A six-rotor spraying drone has six hollow arm roots clamped between two centre plates. This is the upper one; 100 are needed a year.

Measure from the craft's centre, with an arm every 60 degrees.

- Each root is 56 mm wide and 44 mm high, and starts 85 mm out. Its M4 screws come down from above at 100, 132 and 164 mm, 16 mm either side of the arm's axis.
- Each rotor lifts up to 177 N, 952 mm out.
- Under each arm's axis a power plug 21 mm wide lies 69 to 83 mm out. It must be reached and pushed home from above with the plate fitted.
- The flight controller, 72 x 48 mm, is taped on at the centre. Modules up to 62 x 62 mm are taped on between the arms, centred 122 mm out.
- The cover's inner face is 185 mm out on each arm's axis.

The plate holds six roots down and still lets a hand reach six plugs. It is flat, so I laser cut it from 2 mm 6061-T6 and anodise it.

At the middle screws an arm brings 177 N x 820 mm = 145 N m. If the two plates took all of it as a couple 44 mm apart, that would be 3.3 kN, or 550 N a screw. On 4 x 2 mm of hole wall this is 69 MPa, so 2 mm is enough.

Six windows between radii of 46 and 84 mm open over the plugs. The 92 mm disc left in the middle takes the flight controller, and six 20 mm ribs between the arms hold it. Outside the windows a closed ring, 76 mm wide at its narrowest, ties the roots together and carries the modules.

The edge runs 176 mm out at the arms and 160 mm between them. The 36 screw holes are 4.5 mm.

The model, in FreeCAD:

```python
"""Upper plate."""

import math
import FreeCAD as App
import Part
from FreeCAD import Vector

ARM_COUNT = 6
CLEAR = {3: 3.4, 4: 4.5, 5: 5.5, 6: 6.6}
PLATE_T, PLATE_R, PLATE_EAR, PLATE_WAIST = 2, 176, 33, 160
BAY_FROM, BAY_TO, BAY_RIB = 46, 84, 20                              # a window over each motor plug
ROOT_SCREW_X = (100, 132, 164)
ROOT_SCREW_Y = 16
Z = Vector(0, 0, 1)


def sin(degrees):
    return math.sin(math.radians(degrees))


def cos(degrees):
    return math.cos(math.radians(degrees))


def polar(radius, angle, across=0):
    return radius * cos(angle) - across * sin(angle), radius * sin(angle) + across * cos(angle)


def upright_edges(shape):
    return [e for e in shape.Edges if e.BoundBox.ZLength > PLATE_T / 2]


ROOT_HOLES = [(x, side * ROOT_SCREW_Y) for side in (-1, 1) for x in ROOT_SCREW_X]
PLATE_HOLES = [polar(x, 60 * k, y) for k in range(ARM_COUNT) for x, y in ROOT_HOLES]


def plate_blank(root_hole):
    corners = [p for k in range(ARM_COUNT) for p in (polar(PLATE_R, 60 * k, -PLATE_EAR), polar(PLATE_R, 60 * k, PLATE_EAR), polar(PLATE_WAIST, 60 * k + 30))]
    points = [Vector(x, y, 0) for x, y in corners]
    blank = Part.Face(Part.makePolygon(points + points[:1])).extrude(Vector(0, 0, PLATE_T))
    blank = blank.makeFillet(8, upright_edges(blank))
    holes = [Part.makeCylinder(root_hole / 2, PLATE_T, Vector(x, y, 0)) for x, y in PLATE_HOLES]
    return blank.cut(holes)


blank = plate_blank(CLEAR[4])

# the ring's seam lies in a rib, so that it leaves no edge in the windows
bays = Part.makeCylinder(BAY_TO, PLATE_T).cut(Part.makeCylinder(BAY_FROM, PLATE_T))
bays = bays.rotated(Vector(0, 0, 0), Z, 30)
rib = Part.makeBox(BAY_TO, BAY_RIB, PLATE_T, Vector(BAY_TO / 2, -BAY_RIB / 2, 0))
bays = bays.cut([rib.rotated(Vector(0, 0, 0), Z, 30 + 60 * k) for k in range(ARM_COUNT)])

plate = blank.cut(bays)
bay_corners = [e for e in upright_edges(plate) if math.hypot(e.CenterOfMass.x, e.CenterOfMass.y) < BAY_TO + 1]
plate = plate.makeFillet(6, bay_corners)

result = plate
Part.show(result)
```
